Need: 1,200 lids a year, each covering the encoder board on top of a robot's steering motor while cables turn through its middle.

Measured from the top face of the motor's cap:
- Cap: Ø68, with a recess of Ø52 that holds the board. The board's screw heads end 0.5 mm below the face.
- Three M3 countersunk screws on radius 30, at 60°, 180° and 300°, clamp lid and cap to the motor.
- Two cables, 6 and 2.5 mm thick, rise through the centre. They turn ±100° with the steering and lean out to radius 11 at this height.
- The cables then run outward over the lid, with their lowest point about 3 mm above the cap.
- Dry interior, no load but the screws.

Two things limit the thickness. The cables pass about 3 mm above the cap, so the screw heads must be sunk flush, and an M3 countersunk head is 1.9 mm deep. Sheet of 2 mm just holds it and leaves about 1 mm under the cables. I cut it from 5052 aluminium by laser and countersink the three holes.

The outside is Ø68, like the cap. The opening is Ø28: that keeps the leaning cables at least 1 mm off its edge and still covers the board from radius 14 out to the edge of its recess. Since cables move past that edge for the robot's whole life, the lids are tumbled after cutting to take the burr off. The lid needs no spigot, because the three screws place it well enough for a cover.

The part in build123d (millimetres):

```python
"""Encoder lid."""

from math import cos, dist, radians, sin
from build123d import *

PASS = {2.5: 2.9, 3: 3.4, 4: 4.5, 5: 5.5, 6: 6.6}  # clearance holes
FLAT_HEAD = 2.24  # an ISO 10642 head, in thread diameters
MOTOR_CASE = 68
CAP_BOLT_R = 30
LID_T = 2


def circle_of(radius, count, start=0):
    return [(radius * cos(radians(start + 360 * k / count)), radius * sin(radians(start + 360 * k / count))) for k in range(count)]


def toward(a, b, length):
    return tuple(p + (q - p) * length / dist(a, b) for p, q in zip(a, b))


def half_section(corners):
    """Radius and height of each point of a turned profile, with its chamfers cut; a blend keeps its radius."""
    points, out = [(c[0] / 2, c[1]) for c in corners], []
    for k, (point, (_, _, *edge)) in enumerate(zip(points, corners)):
        if edge and edge[0] > 0:
            out += [toward(point, neighbour, edge[0]) for neighbour in (points[k - 1], points[(k + 1) % len(points)])]
        else:
            out.append((*point, *[-radius for radius in edge]))
    return out


def profile(corners):
    return rounded(half_section(corners), Plane.XZ)


def rounded(corners, plane=Plane.XY):
    """A polygon; a corner's third number is its radius."""
    with BuildSketch(plane) as sketch:
        with BuildLine():
            Polyline([c[:2] for c in corners], close=True)
        make_face()
        for x, y, radius in (c for c in corners if len(c) > 2):
            fillet(sketch.vertices().sort_by_distance((x, y, 0))[0], radius)
    return sketch.sketch


def level(z):
    return Plane.XY.offset(z)


def drill(face, points, d, depth):
    with Locations(face), Locations(*points):
        Cylinder(d / 2, depth, align=(Align.CENTER, Align.CENTER, Align.MAX), mode=Mode.SUBTRACT)


def countersink(face, points, m, depth, hole=None):
    """Holes for ISO 10642 heads."""
    drill(face, points, hole or PASS[m], depth)
    with Locations(face), Locations(*points):
        Cone(m / 2, FLAT_HEAD * m / 2, 0.62 * m, align=(Align.CENTER, Align.CENTER, Align.MAX), mode=Mode.SUBTRACT)


def ring(outside, bore, low, high, mode=Mode.ADD):
    revolve(profile([(bore, low), (outside, low), (outside, high), (bore, high)]), Axis.Z, mode=mode)


with BuildPart() as lid:
    ring(MOTOR_CASE, 28, 0, LID_T)
    countersink(level(LID_T), circle_of(CAP_BOLT_R, 3, 60), 3, LID_T)

result = lid.part
```
